- Insulates a stepper motor's coils from the stator iron. One goes into each end of the stack, and the two should be alike. 40,000 a year.
- Datum: the stack's end face and axis. The stack is 64 mm high within 0.25 mm.
- Slots: twelve, 30 degrees apart, from 27 to 36.4 mm off the axis, between parallel-sided poles 6.6 mm wide; corners R1.5, mouth 2.6 mm toward the 49 mm bore.
- Coils: 53 turns of 0.5 mm wire to a pole, laid by a needle that passes through the slot mouths.
- Slot wedges: after winding, a PET strip, 68 × 5 × 0.25 mm, is pushed into each slot between the coils and the mouth.
- Rear end only: 24 pins, 1 mm thick, in pairs 4.4 mm apart behind each slot, 36.6 mm from the axis. A ring-shaped circuit board, 76 × 52.4 mm, lies 9.5 mm above the stack.
- Free room outside the stack: between 51 and 77 mm diameter, at least 11 mm deep.
- 325 V to earthed iron; wire at an estimated 125 °C.

Loose slot liners would be twelve more pieces to place, so the sleeves are moulded onto the end plate. Each is 33.05 mm long, so two opposite ones lap by 2.1 mm in mid-stack and leave no straight way from wire to iron at their joint. There is 0.4 mm of end room, more than the stack's tolerance. Tongues and sockets take turns round the ring, so a piece turned over mates with its like and one mould serves both ends.

The mould parts flat on the face against the stack. With half a degree of draft the sleeve wall falls from 1.1 mm at the root to 0.6 mm at the lap.

The plate is 1.4 mm thick, and its windows are rounded by 0.4 mm where the wire bends. Guards inside and outside the end turns rise to 9.5 mm and carry the board. A post behind each slot grips two pins. Slits 2 mm wide at the plate let the needle through. They widen to 2.6 mm at the sleeves' tips and leave the wire open to the pole shoes until the wedge is in; it then laps each lip by at least 1.2 mm. No slot may go without its wedge.

PA6 V0 is cheap and flame retardant, but 125 °C is hard on it over years. That needs an ageing test.

The model, in build123d:

```python
"""End insulator."""

import math
from build123d import *

DOWN = (Align.CENTER, Align.CENTER, Align.MAX)
STACK_FRONT = 15
STACK_REAR = 79
BORE_D = 49
POLES = 12
POLE_W = 6.6
SHOE_BACK = 27  # from the axis, along the middle of a slot
SLOT_BACK = 36.4  # likewise
SLOT_R = 1.5
NEEDLE_WAY = 2  # between a sleeve's lips, at its root
SLEEVE_T = 0.6  # the wall where the lap begins; it grows by its draft to 1.1 at the root
SLEEVE_PLAY = 0.05  # to the iron, at a sleeve's root
SLEEVE_DRAFT = 0.5
LAP = 2.5  # the sleeves of both insulators lap in the middle of the stack, as creepage to the iron
LAP_GAP = 0.4  # end room in the lap, more than the stack's tolerance
LAP_DRAFT = 1
INSULATOR_D = 76.6
INSULATOR_BORE = 51.2
INSULATOR_T = 1.4
WINDOW_R = 0.4  # the wire bends over it
GUARD_H = 9.5  # the connection board lies on the guards
GUARD_T = 1.2
GUARD_W = 6
POST = (7, 2.5, 4)
PIN = (1, 9)  # one for each end of a coil
PIN_GRIP = 2.8
PIN_R = 36.6
PIN_PITCH = 4.4  # two pins share a post
POLE_ANGLES = [360 / POLES * k for k in range(POLES)]
SLOT_ANGLES = [angle + 180 / POLES for angle in POLE_ANGLES]
SLEEVE_L = (STACK_REAR - STACK_FRONT + LAP - LAP_GAP) / 2
LAP_START = SLEEVE_L - LAP
LAP_INSET = SLEEVE_PLAY + LAP_START * math.tan(math.radians(SLEEVE_DRAFT)) + SLEEVE_T / 2  # from the iron to the middle of the wall
LINED = 2 * LAP_INSET - SLEEVE_PLAY
SLEEVE_R = SLOT_R - SLEEVE_PLAY - SLEEVE_T
PIN_ANGLE = SLOT_ANGLES[0] - math.degrees(math.asin(PIN_PITCH / 2 / PIN_R))  # to each side of a pole
PIN_ANGLES = [pole + side * PIN_ANGLE for pole in POLE_ANGLES for side in (-1, 1)]
POST_TOP = INSULATOR_T + POST[2]


def turned(point, angle):
    """A point of the XY plane, turned about the axis."""
    c, s = math.cos(math.radians(angle)), math.sin(math.radians(angle))
    return point[0] * c - point[1] * s, point[0] * s + point[1] * c


def corners(pitch):
    """The four corners of a centred hole pattern."""
    return [(sx * pitch[0] / 2, sy * pitch[1] / 2) for sx, sy in ((1, 1), (-1, 1), (-1, -1), (1, -1))]


def lean(depth, angle):
    return depth * math.tan(math.radians(angle))


def slot_half_width(x, inset=0):
    """Half a slot's width, so far from the axis along its middle."""
    return lean(x, SLOT_ANGLES[0]) - (POLE_W / 2 + inset) / math.cos(math.radians(SLOT_ANGLES[0]))


def slot_corners(inset):
    """Of a winding slot that lies along +X, between two poles, their shoes and the yoke."""
    near, far = SHOE_BACK + inset, SLOT_BACK - inset
    return [(x, side * slot_half_width(x, inset)) for x, side in ((near, -1), (far, -1), (far, 1), (near, 1))]


def half_section(points):
    """A half section through (radius, z), to be revolved about Z."""
    with BuildSketch(Plane.XZ) as sketch:
        Polygon(*points, align=None)
    return sketch.sketch


def drafted_prism(outline, length, angle, radius):
    """An outline drawn up from z = 0 with a draft, its corners rounded."""
    with BuildPart() as prism:
        with BuildSketch():
            Polygon(*outline, align=None)
        extrude(amount=length)
        draft(prism.faces().filter_by(Axis.Z, reverse=True), Plane.XY, angle)
        fillet(prism.edges().filter_by(Plane.XY, reverse=True), radius)
    return prism.part


def slot_sleeve(tongue):
    """A slot's sleeve, hanging from z = 0. It ends in a tongue, or in the socket for one."""
    outside = drafted_prism(slot_corners(SLEEVE_PLAY), LAP_START if tongue else SLEEVE_L, SLEEVE_DRAFT, SLEEVE_R + SLEEVE_T)
    lap = drafted_prism(slot_corners(LAP_INSET), LAP, LAP_DRAFT if tongue else -LAP_DRAFT, SLEEVE_R + SLEEVE_T / 2)
    inside = drafted_prism(slot_corners(LINED), SLEEVE_L, -SLEEVE_DRAFT, SLEEVE_R)
    with BuildPart(Plane.XY.rotated((180, 0, 0))) as sleeve:
        add(outside)
        with Locations((0, 0, LAP_START)):
            add(lap, mode=Mode.ADD if tongue else Mode.SUBTRACT)
        add(inside, mode=Mode.SUBTRACT)
    return sleeve.part


def needle_way():
    """The slit through a sleeve's lips and the inner guard; it widens from the mould's parting to both sides."""
    side = [(NEEDLE_WAY / 2 + lean(SLEEVE_L, SLEEVE_DRAFT), -SLEEVE_L), (NEEDLE_WAY / 2, 0), (NEEDLE_WAY / 2 + lean(GUARD_H, 1), GUARD_H)]
    with BuildPart() as way:
        with BuildSketch(Plane.YZ.offset(SHOE_BACK)):
            Polygon(*side, *[(-y, z) for y, z in reversed(side)], align=None)
        extrude(amount=SHOE_BACK - BORE_D / 2, both=True)
    return way.part


# Pushed into each end of the stack, its twelve sleeves line the slots and locate it; the rear one carries the pins and the connection board
outer, inner = INSULATOR_D / 2, INSULATOR_BORE / 2
sleeves, way = (slot_sleeve(tongue=True), slot_sleeve(tongue=False)), needle_way()
window = drafted_prism(slot_corners(LINED), INSULATOR_T, -SLEEVE_DRAFT, SLEEVE_R)
guard = drafted_prism(corners((GUARD_T + 0.4, GUARD_W)), GUARD_H - INSULATOR_T, 1, 0.5)
with BuildPart() as insulator:
    # A plate, with a guard inside the end turns
    revolve(half_section([(inner, 0), (outer, 0), (outer - lean(INSULATOR_T, 1), INSULATOR_T), (inner + GUARD_T, INSULATOR_T),
                          (inner + GUARD_T - lean(GUARD_H - INSULATOR_T, 0.7), GUARD_H), (inner + lean(GUARD_H, 0.7), GUARD_H)]), Axis.Z)
    # Windows, rounded for the wire
    with PolarLocations(0, POLES, SLOT_ANGLES[0]):
        add(window, mode=Mode.SUBTRACT)
    top = insulator.faces().filter_by(Plane.XY).sort_by(Axis.Z)[1]
    fillet([edge for mouth in top.inner_wires().sort_by(SortBy.LENGTH)[:POLES] for edge in mouth.edges()], WINDOW_R)
    # Tongues and sockets take turns, so an insulator that is turned over mates with its like
    for sleeve, first in zip(sleeves, SLOT_ANGLES):
        with PolarLocations(0, POLES // 2, first):
            add(sleeve)
    # Guards outside the end turns
    with Locations((0, 0, INSULATOR_T)), PolarLocations(SLOT_BACK, POLES):
        add(guard)
    # A post behind each slot holds two pins
    with BuildSketch():
        with PolarLocations(PIN_R, POLES, SLOT_ANGLES[0]):
            SlotOverall(*POST[:2], rotation=90)
    extrude(amount=POST_TOP, taper=0.5)
    with Locations([(*turned((PIN_R, 0), angle), POST_TOP) for angle in PIN_ANGLES]):
        Cylinder(PIN[0] / 2 - 0.025, PIN_GRIP, align=DOWN, mode=Mode.SUBTRACT)
    # Ways for the winding needle
    with PolarLocations(0, POLES, SLOT_ANGLES[0]):
        add(way, mode=Mode.SUBTRACT)

result = insulator.part
```
